This part prolongs a joint's cable tube to the rear face and carries the magnet ring that shows the output's angle. z = 0 is the shim on the tube's shoulder, rearward positive, mm.

- Tube: 15 outside, M15 x 0.5 from z 3.8 to its end at 9.3. Joint tightened to 3 N m from the rear.
- Magnet ring: 17 x 30 x 1, front face at z 12.3, bonded; its height sets a 0.4 sensor gap.
- Motor parts spin round it at 3,000 rpm: 20 bore from z 7.3 to 10.8, then 31 bore.
- Fixed boards: 15.8 bore at z 14.6 to 15.6, 17 bore at z 18.7 to 20.3.
- Support bearing: 15 x 21 x 4, z 26 to 30. Rear face of the joint: z 31.
- A plug 11.5 over its corners passes through.
- Load: bearing drag only.
- 1,500 a year.

The magnet ring must run true and keep its height, so its seat, the bearing's journal and the hub are turned in one chucking. Then the piece is held on the journal, bored and threaded. It is 6061, anodised.

A 15.01 mm pilot bore, 4.5 mm long, centres it on the tube, and 4 mm of thread behind draws its front face tight on the shim. The thread alone would not centre it. A relief groove ends the thread and leaves a wall of 1.3 mm in the 18 mm hub, which clears the spinning bore by 1 mm.

The ring sits on a 16.96 mm seat against a disc 30 mm across and 1 mm thick. The disc starts 0.5 mm behind the spinning part.

From there a 14.98 mm journal runs to the rear face. It clears the first board by 0.4 mm and slides into the bearing. Behind the thread the bore is 12 mm. Four slots in the rear end, 2 mm wide and 0.8 mm deep, take a tube key.

The model, in CadQuery:

```python
"""Output encoder carrier. Screws tight against the tube's shoulder, and carries the bore on through the boards to the cover's bearing."""

import math
import cadquery as cq

LENGTH = 96
BORE = 12
EDGE, LEAD = 0.3, 0.5  # broken edges, lead-in chamfers
FIT = 0.02  # play of a pilot, and of a bonded dowel or bearing
REGISTER = 0.01
FINE_PITCH = 0.5  # of the threads about the axis
TUBE_END_D = 15
BOND = 0.04  # play of the bonded seats of stator, rotor and magnet rings
REAR_BEARING = (30, 37, 4)
TUBE_BEARING = (15, 21, 4)
PLATE_T = 2
OUTPUT_RING = (17, 30)
RING_T = 1
CARRIER_WEB = 2
DISC_ROOM = 0.5
OUTPUT_CARRIER_HUB_D, OUTPUT_CARRIER_PILOT, OUTPUT_CARRIER_THREAD, THREAD_RELIEF_W = 18, 4.5, 4, 1.5
ENCODER_SHIM = (TUBE_END_D, 21, 0.5)  # picked by a depth gauge from the encoder board's posts to the tube's shoulder
KEY_SLOT_W, KEY_SLOT_DEPTH = 2, 0.8  # a tube key in four slots tightens the output's carrier to 3 N m
Z_TUBE_STEP = 64.5
Z_OUTPUT_CARRIER = Z_TUBE_STEP + ENCODER_SHIM[2]
Z_REAR_BEARING = 69.3
Z_SPRING = Z_REAR_BEARING + REAR_BEARING[2]
Z_PLATE_RIM = Z_SHAFT_END = Z_SPRING + 0.5
Z_COVER = Z_PLATE_RIM + PLATE_T
Z_RINGS = Z_COVER + DISC_ROOM + 1


def chamfered(corners):
    """The points (diameter, z) of a turned outline; a third number chamfers that corner."""
    points = []
    for before, (d, z, *size), after in zip(corners[-1:] + corners, corners, corners[1:] + corners[:1]):
        for other in (before, after) if size else ():
            share = size[0] / math.hypot((other[0] - d) / 2, other[1] - z)
            points.append((d + (other[0] - d) * share, z + (other[1] - z) * share))
        if not size:
            points.append((d, z))
    return points


def half_section(corners):
    """The sketch that a turned piece is revolved from."""
    return cq.Workplane("XZ").polyline([(d / 2, z) for d, z in chamfered(corners)]).close()


def groove(top_d, floor_d, z, width):
    """The sketch of a square groove, outside or inside."""
    return half_section([(top_d, z), (floor_d, z), (floor_d, z + width), (top_d, z + width)])


OUTPUT_DISC, OUTPUT_RING_SEAT, OUTPUT_CARRIER_L = (z - Z_OUTPUT_CARRIER for z in (Z_SHAFT_END + CARRIER_WEB + DISC_ROOM, Z_RINGS, LENGTH))
THREAD_END = OUTPUT_CARRIER_PILOT + OUTPUT_CARRIER_THREAD
OUTPUT_CARRIER_SECTION = [
    (TUBE_END_D + REGISTER, 0, EDGE), (OUTPUT_CARRIER_HUB_D, 0, EDGE), (OUTPUT_CARRIER_HUB_D, OUTPUT_DISC), (OUTPUT_RING[1], OUTPUT_DISC), (OUTPUT_RING[1], OUTPUT_RING_SEAT),
    (OUTPUT_RING[0] - BOND, OUTPUT_RING_SEAT), (OUTPUT_RING[0] - BOND, OUTPUT_RING_SEAT + RING_T, EDGE), (TUBE_BEARING[0] - FIT, OUTPUT_RING_SEAT + RING_T),
    (TUBE_BEARING[0] - FIT, OUTPUT_CARRIER_L, EDGE), (BORE, OUTPUT_CARRIER_L, LEAD), (BORE, THREAD_END + THREAD_RELIEF_W, LEAD),
    (TUBE_END_D, THREAD_END + THREAD_RELIEF_W), (TUBE_END_D, OUTPUT_CARRIER_PILOT), (TUBE_END_D + REGISTER, OUTPUT_CARRIER_PILOT)]
THREAD_RELIEF = (TUBE_END_D - FINE_PITCH, TUBE_END_D + 0.4, THREAD_END, THREAD_RELIEF_W)

key_slots = (
    cq.Workplane("XY", origin=(0, 0, OUTPUT_CARRIER_L))
    .polarArray((BORE + TUBE_END_D) / 4, 0, 360, 4)
    .rect(2 * KEY_SLOT_W, KEY_SLOT_W)
    .extrude(-KEY_SLOT_DEPTH)
)
carrier = (
    half_section(OUTPUT_CARRIER_SECTION).revolve(360, (0, 0, 0), (0, 1, 0))
    .cut(groove(*THREAD_RELIEF).revolve(360, (0, 0, 0), (0, 1, 0)))
    .cut(key_slots)
)

result = carrier
```
